- Mounting plate for the electrics of a picking robot, fitted out on the bench and then lowered into a control box 363 x 277 mm inside.
- Datum: plate centre, x along the box.
- It stands on four M4 standoffs at (±166, ±123). They are 10 mm long with the box's 1.5 mm floor, which leaves 8.5 mm under the plate.
- Two M4 earth studs, already in the box, stand 8.5 mm in from its end wall at +x, at y -118 and 122, higher than the plate.
- Power supply 215 x 115: M4 threads in its base at (-125 and 25, -87 and -37).
- Units with M4 feet, x: y. Drivers -138, -93, -48: 7.5, 116.5. Small driver -8: 20.5, 103.5. Relay 92: -113.5, -54.5. Terminals 128: -91.5, -4.5. Fuse 154: -86.5, -45.5.
- Circuit board on M3 posts at (23 and 133, 19 and 105).
- About 2 kg in all, wheeled over rough joints. A fan moves air through the box, and the units need it underneath too.
- 10 a year.

Once the plate is in the box nobody can reach a nut below it, so the units should screw straight into the plate. That sets its thickness: 4.76 mm gives an M4 thread 1.2 diameters, enough for units of under 0.3 kg on two screws each. Fourteen M4 and four M3 holes are tapped in a jig. The power supply has its own threads, so it gets four 4.5 mm clearance holes and is screwed on from below, on the bench.

The outline is 344 x 260 mm, which leaves at least 8 mm to the box's walls for lowering it in and puts the standoff holes 6 mm from the edge. The earth studs leave only 1 mm at their end, so the plate is held toward the other end, where it has 9.5 mm, until it is below them.

Three large windows open under the supply, the drivers and the board. They let air reach the units from below and take out about 0.46 kg. Each keeps at least 7 mm from the nearest hole's centre.

A flat sheet of 5052-H32, laser-cut, needs no bends and no tool.

CAD program (CadQuery, mm):

```python
"""Chassis."""

import cadquery as cq

CLEARANCE = {3: 3.4, 4: 4.5, 5: 5.5, 6: 6.6, 8: 9}


def grid(xs, ys):
    return [(x, y) for x in xs for y in ys]


def both(*sizes):
    return [s * v for v in sizes for s in (-1, 1)]


CHASSIS = (344, 260)
CHASSIS_T = 4.76
CHASSIS_SCREWS = grid(both(166), both(123))
CHASSIS_WINDOWS = [((-116, 16), (-116, -8)), ((-160, 10), (29, 95)), ((30, 126), (4, 118))]  # air under supply, drivers and board
SUPPLY_AT = (-50, -62)
SUPPLY_HOLES = grid(both(75), both(25))
DRIVER, DRIVER_AT = (34, 118, 76), [(-138, 62), (-93, 62), (-48, 62)]
GRIP_DRIVER, GRIP_DRIVER_AT = (21, 92, 55), (-8, 62)
RELAY, RELAY_AT = (34, 68, 47), (92, -84)
TERMINALS, TERMINALS_AT = (22, 96, 17), (128, -48)
FUSE, FUSE_AT = (14, 50, 17), (154, -66)
BOARD_AT = (78, 62)
BOARD_HOLES = grid(both(55), both(43))


def joined(lists):
    return [item for items in lists for item in items]


def placed(points, at):
    return [(at[0] + x, at[1] + y) for x, y in points]


def patch(x, y, radius):
    (x0, x1), (y0, y1) = x, y
    return (
        cq.Workplane("XY")
        .center((x0 + x1) / 2, (y0 + y1) / 2)
        .rect(x1 - x0, y1 - y0)
        .extrude(CHASSIS_T)
        .edges("|Z")
        .fillet(radius)
    )


def foot_screws(size, at):
    """The two screws through the feet of a driver, relay or terminal strip."""
    return [(at[0], at[1] + y) for y in both((size[1] - 9) / 2)]


def chassis_screws():
    units = [(DRIVER, at) for at in DRIVER_AT] + [(GRIP_DRIVER, GRIP_DRIVER_AT), (RELAY, RELAY_AT), (TERMINALS, TERMINALS_AT), (FUSE, FUSE_AT)]
    return joined(foot_screws(*unit) for unit in units)


chassis = cq.Workplane("XY").rect(*CHASSIS).extrude(CHASSIS_T).edges("|Z").fillet(4)
for window in CHASSIS_WINDOWS:
    chassis = chassis.cut(patch(*window, 6))

result = (
    chassis.faces(">Z")
    .workplane(origin=(0, 0, CHASSIS_T))
    .pushPoints(CHASSIS_SCREWS + placed(SUPPLY_HOLES, SUPPLY_AT))
    .hole(CLEARANCE[4])
    .pushPoints(chassis_screws())
    .hole(4)
    .pushPoints(placed(BOARD_HOLES, BOARD_AT))
    .hole(3)
)
```
